A robot's cables and water hoses leave the forearm through a window in a cast wall, and there they must not rub on metal.

- Window: 110 mm wide and 38 mm high, corners of 16 mm radius.
- The wall is 69 mm thick, and the part sits 16 mm in from its rear face. Over the last 33 mm toward the wrist the window flares by 5 mm above and below.
- The wrist joint, 184 mm beyond the wall, bends the bundle by up to 125° up or down.
- The bundle is about 28 mm thick and passes through the window's centre.
- It slides lengthwise, shifts sideways and twists by up to 210° either way as the wrist moves.
- It has plugs at both ends that are far larger than the bundle; the large one at the tool end is fitted only after threading. A worn bundle is replaced in the field.
- Grease and some cooling water may reach the part.
- 800 robots a year, one window each.

The part has to line the window yet let the bundle move, so it guides without gripping. It is moulded in NBR, which stands grease and water: a flat piece 5 mm thick that fills the window's outline, in one with a lining at top and bottom.

Its opening is 60 × 32 mm with fully round ends. The 28 mm bundle has 4 mm of play in height, enough to twist and slide, and about 32 mm sideways. Rubber 3 mm wide remains above and below, and 25 mm at each side.

Alone, the flat piece would line only 5 mm of the wall's 69 mm. A bundle that leans more than about 9° up or down, as the wrist joint can make it do, would rub on the bare front edge. So the lining, 3 mm thick and 60 mm wide, runs along the window's top and bottom out to both faces of the wall. It lies flush with the top and bottom of the opening and follows the flare, so a leaning bundle meets 3 mm of rubber at the front edge too.

A 1 mm slit runs from the opening through the upper edge, over the whole 69 mm, so the rubber can be opened round a finished bundle with its plugs on. The narrow strips would not hold themselves in place, so the piece is bonded to the casting. Once bonded, it can't be opened: a new bundle is threaded through the opening before its large tool-end plug is fitted. The slit serves to renew a worn grommet, which is cut out and replaced while the bundle stays. The piece goes in from the wrist's side, as the lining widens with the flare. It is compression-moulded in a two-part mould that opens lengthwise, and a 1 mm fin on the core forms the slit. A water jet would need no mould, but it cuts only flat pieces from sheet, and four loose strips would then have to be bonded in beside each one.

The model, in build123d:

```python
"""Cable grommet: x runs across the window, y up and z through the wall toward the wrist. The window's centre lies at y = 2."""

import math
from build123d import *

CABLE_WAY = (-55, 55, -17, 21, 16)
GROMMET_T = 5
LINING_T, LINING_W = 3, 60
WALL_REAR, FLARE_START, WALL_FRONT = -16, 20, 53  # along z
FLARE = 4.8  # the window's 5, less room for the adhesive
CUT = Mode.SUBTRACT


def point(axis, across, along):
    """A point from its place along an axis and its other two coordinates."""
    k = "xyz".index(axis)
    return Vector(*across[:k], along, *across[k:])


def rect(u0, u1, v0, v1, r=0):
    return [(u0, v0, r), (u1, v0, r), (u1, v1, r), (u0, v1, r)]


def centred(width, height, r=0, centre=(0, 0)):
    return rect(centre[0] - width / 2, centre[0] + width / 2, centre[1] - height / 2, centre[1] + height / 2, r)


def path(points, closed=True):
    """Lines through (u, v) or (u, v, corner radius)."""
    spots, runs = [Vector(p[0], p[1]) for p in points], []
    for k, p in enumerate(points):
        here, r = spots[k], p[2] if len(p) > 2 else 0
        if not r:
            runs.append([here])
            continue
        a, b = (spots[k - 1] - here).normalized(), (spots[(k + 1) % len(spots)] - here).normalized()
        half = math.acos(a.dot(b)) / 2
        runs.append([here + a * (r / math.tan(half)), here + (a + b).normalized() * (r / math.sin(half) - r), here + b * (r / math.tan(half))])
    edges = []
    for k, run in enumerate(runs):
        if len(run) == 3:
            edges.append(Edge.make_three_point_arc(*run))
        ahead = runs[(k + 1) % len(runs)][0]
        if (closed or k + 1 < len(runs)) and (ahead - run[-1]).length > 1e-6:
            edges.append(Edge.make_line(run[-1], ahead))
    return Wire(edges)


def slab(axis, outline, a, b, mode=Mode.ADD, edge=0, draft=0):
    """Extrudes an outline along an axis from a to b; edge rounds the rim at b, and draft narrows it."""
    plane = {"x": Plane.YZ.offset(a), "y": Plane.XZ.offset(-a), "z": Plane.XY.offset(a)}[axis]
    sketch, way = plane * Face(outline if isinstance(outline, Wire) else path(outline)), point(axis, (0, 0), b - a)
    solid = extrude(sketch, abs(b - a), dir=way.normalized(), mode=Mode.PRIVATE).solid()
    if draft:
        solid = solid.draft(solid.faces().sort_by(Axis((0, 0, 0), way))[1:-1], Plane(plane.origin, z_dir=way), draft)
    add(solid.fillet(edge, solid.faces().sort_by(Axis((0, 0, 0), way))[-1].edges()) if edge else solid, mode=mode)


with BuildPart() as piece:
    slab("z", rect(*CABLE_WAY), 0, GROMMET_T)
    slab("z", centred(60, 32, 16, (0, 2)), 0, GROMMET_T, CUT)  # the bundle turns and slides in it
    for wall, out in ((CABLE_WAY[2], -1), (CABLE_WAY[3], 1)):  # lining of the window's bottom and top, out to both faces of the wall
        face = wall - out * LINING_T
        slab("x", [(wall, WALL_REAR), (wall, FLARE_START), (wall + out * FLARE, WALL_FRONT), (face + out * FLARE, WALL_FRONT), (face, FLARE_START), (face, WALL_REAR)],
             -LINING_W / 2, LINING_W / 2)
    slab("z", rect(-0.5, 0.5, 0, CABLE_WAY[3] + FLARE + 1), WALL_REAR, WALL_FRONT, CUT)  # slit, to go round the finished bundle

result = piece.part
```
